Two of these form the hinge on which a prosthetic hand bends at the wrist, one at each end of the axis; 300 a year.

Distances are along the axis from the hand's middle. The hand's aluminium lug ends at 14 mm, has a 7 mm hole, and is 7 mm thick at its thinner end. The fork's ear, aluminium too, lies outside it, from 14.1 to 19 mm, with an 8 mm hole. The hand is already hanging in the fork when the hinge goes in, so it must enter from outside. A 3.94 mm rod slides lengthwise through the middle to work the lock.

With the lock engaged, 250 N across the knuckles puts about 1.7 kN on one hinge point. It turns 40° each way by hand, greased, in damp and sweat. Nothing may stand out past the ear.

A hollow pin with one step answers this, turned from stainless. The 303 first chosen for it turns easily, but its sulphur lets salt sweat pit it, so the pin must be made from 316, at the same sizes.

The inner end is 7.03 mm and presses 0.03 mm tight into the lug. It is 6.5 mm long, so it stays inside the 7 mm lug, and its tip is tapered to start straight. The outer end is 7.96 mm. It passes through the ear's 8 mm hole from outside, seats on the lug's face and is the bearing. It ends at 19 mm, flush with the ear. The 4 mm bore guides the rod.

The weakest place is the step, where the section is 7.03 mm outside and 4 mm inside. With the load in the middle of the ear, 1,700 N x 2.55 mm / 30.5 mm³ = 142 MPa, which 316 carries: it yields at about 200 MPa even when annealed. The pressure in the ear is 1,700 / (7.96 x 4.9) = 44 MPa, acceptable for a joint that is only set by hand.

The part in OpenSCAD (millimetres):

```openscad
// Pivot sleeve. z = 0 is the lug's face, 14 mm from the hand's middle; +z points outward, through the ear.

$fn = 96;

EAR_IN = 14.1;
EAR_OUT = 19;
STEM_D = 4;
PIVOT_SEAT = 7;
PIVOT_D = 8;
PIVOT_PRESS = 6.5;

// The half section that the sleeve is revolved from: [radius, z]
PIVOT_SLEEVE = [
    [STEM_D / 2, -PIVOT_PRESS],
    [PIVOT_SEAT / 2 - 0.25, -PIVOT_PRESS],
    [PIVOT_SEAT / 2 + 0.015, 0.5 - PIVOT_PRESS],
    [PIVOT_SEAT / 2 + 0.015, 0],
    [PIVOT_D / 2 - 0.02, 0],
    [PIVOT_D / 2 - 0.02, EAR_OUT - EAR_IN + 0.1],
    [STEM_D / 2, EAR_OUT - EAR_IN + 0.1]
];

module sleeve() {
    rotate_extrude()
        polygon(PIVOT_SLEEVE);
}

sleeve();
```
